A hydraulic rod pushes a forklift attachment's frame sideways through this lug, which is welded under the frame's steel top bar. Measure from the rod's axis and from the lug's face toward the cylinder.

The bar's underside is 54 mm above the axis, with a pocket 2 deep and 42.2 long that starts at that face. The pocket runs from the bar's rear edge, 21 mm behind the axis, to 28.5 mm in front of it. The rod is 20 mm across. Its flat tip must come to rest 13.5 mm inside the face. It enters from below at assembly, and afterwards a 4 mm cross pin, 35 long, must keep it from dropping out. The pin sits 5 mm inside the face with its centre 9 mm below the axis. It lies in a neck of the rod, 13 mm across and 6.5 wide, whose middle is 7.5 mm from the tip. The bar will sink a few millimetres over the rod as its slides wear, and must not come to rest on it.

Thrust is outward only: 20.4 kN at the truck's relief pressure, 31.9 at worst. It works outdoors. We need 600 a year of this hand.

The thrust acts 54 mm below the weld, so the lug is a short cantilever. I mill it from S355 flat, which welds to the bar without special care. Where it meets the bar it is 42 × 42 mm: 20.4 kN × 54 mm over 12,350 mm³ is 89 MPa, and 140 at the worst thrust.

The rod's slot is 20.5 mm wide, 13.5 deep and open below. It runs 18 mm higher than the rod's top, far more than the slides can wear. The pin's hole crosses the slot near its mouth.

The outer lower corner is cut off at 45°. That leaves 14.5 mm of steel behind the rod's axis. The top stands 2 mm in the bar's pocket, which places the lug for welding. Toward the front the top is 4 mm wider than the 38 mm body.

The part in CadQuery (millimetres):

```python
"""Left thrust lug. Its face toward the cylinder lies at x = 0, its lower end at z = 0 and the rod's axis at y = 0, z = 14; +y is the front."""

import cadquery as cq

LUG_L = 42
LUG_W = 38
LUG_H = 68
LUG_SLANT = 28
LUG_STEP, LUG_FOOT = 4, 14
LUG_SLOT_W, LUG_SLOT_H, LUG_SLOT_DEPTH = 20.5, 42, 13.5
LUG_SEAT = 2
PIN_D = 4
PIN_IN = 5

side = -1

half, top = LUG_W / 2, LUG_H + LUG_SEAT
body = (
    cq.Workplane("YZ")
    .polyline([(-half, 0), (half, 0), (half, LUG_H - LUG_FOOT - LUG_STEP), (half + LUG_STEP, LUG_H - LUG_FOOT), (half + LUG_STEP, top), (-half, top)])
    .close()
    .extrude(side * LUG_L)
)
slant = (
    cq.Workplane("XZ")
    .polyline([(side * (LUG_L - LUG_SLANT), 0), (side * LUG_L, 0), (side * LUG_L, LUG_SLANT)])
    .close()
    .extrude(LUG_W, both=True)
)
slot = cq.Workplane("YZ").slot2D(2 * LUG_SLOT_H, LUG_SLOT_W, 90).extrude(side * LUG_SLOT_DEPTH)
pin_hole = (
    cq.Workplane("XZ")
    .moveTo(side * PIN_IN, PIN_IN)
    .circle(PIN_D / 2)
    .extrude(LUG_W, both=True)
)

result = body.cut(slant).cut(slot).cut(pin_hole)
```
